We need the piece that guides the needle of a glue valve and separates its two rod seals. Heights are from the valve body's lower face.

- The needle is 4 mm in diameter and slides 2 mm.
- The body's bore is 8.5 mm up to 40 mm, then narrows through a short cone to 7 mm.
- The lower O-ring lies between 21.8 and 25 mm, the upper one between 45.2 and 47.5 mm. Your piece backs both.
- At 32.5 mm the body has a 2 mm leak hole in front and an M3 tapped hole behind. Any leak must reach the front hole, however the piece is turned.

Silicone glue at 0.6 MPa pushes up on the lower seal with 27 N. Air at 0.6 MPa pushes down on the upper one with 16 N. The piece goes in from below. We need 300 a year.

The guide fills the space between the seals, from 25 to 45.2 mm, so its ends form one wall of each seal's room. It is turned from C360 brass, which runs well against a hard steel needle and cuts cleanly at this size.

The bore is 4.1 mm, 0.1 mm over the needle. Outside, 8.42 and 6.92 mm leave 0.08 mm in the two body bores. The step between them stops 0.5 mm short of the body's own step, so it never bottoms there.

A groove 3.2 mm wide and 7 mm in diameter runs round the guide at 32.5 mm. It does two jobs: a leak from the 2 mm cross hole can run round to the body's hole at any angle, and an M3 set screw from behind enters it to hold the guide against the seal forces. The wall under the groove is still (7 − 4.1)/2 = 1.45 mm.

The part in OpenSCAD (millimetres):

```openscad
// Needle guide.

$fn = 96;

WEEP_Z = 32.5;
WEEP_D = 2;
WEEP_GROOVE = 3.2;
GLUE_GLAND_D = 8.5;
GLUE_GLAND = [21.8, 25];
AIR_GLAND_D = 7;
AIR_STEP = 40;
AIR_GLAND = [45.2, 47.5];
GUIDE_BORE = 4.1;
GUIDE_WAIST = 7;
SLEEVE_PLAY = 0.08;

// Revolves [diameter, z] corners about z.
module lathe(corners) {
    rotate_extrude()
        polygon([for (c = corners) [c[0] / 2, c[1]]]);
}

// The corners of the groove round a sleeve that lets its cross hole stand at any angle.
function waist(d, root, middle, width) =
    let (low = middle - width / 2, high = middle + width / 2)
    [[d, low], [root, low], [root, high], [d, high]];

// The corners of a sleeve's upper end, which steps down into the next bore and backs a rod seal.
function gland_nose(d, bore, step, top) =
    let (nose = bore - SLEEVE_PLAY, shoulder = step - 0.5)
    [[d, shoulder - 0.3], [d - 0.6, shoulder], [nose, shoulder], [nose, top - 0.2], [nose - 0.4, top]];

d = GLUE_GLAND_D - SLEEVE_PLAY;
low = GLUE_GLAND[1];
high = AIR_GLAND[0];

difference() {
    lathe(concat(
        [[GUIDE_BORE, low], [d - 0.4, low], [d, low + 0.2]],
        waist(d, GUIDE_WAIST, WEEP_Z, WEEP_GROOVE),
        gland_nose(d, AIR_GLAND_D, AIR_STEP, high),
        [[GUIDE_BORE, high]]
    ));
    translate([0, d, WEEP_Z])
        rotate([90, 0, 0])
            cylinder(d = WEEP_D, h = 2 * d);
}
```
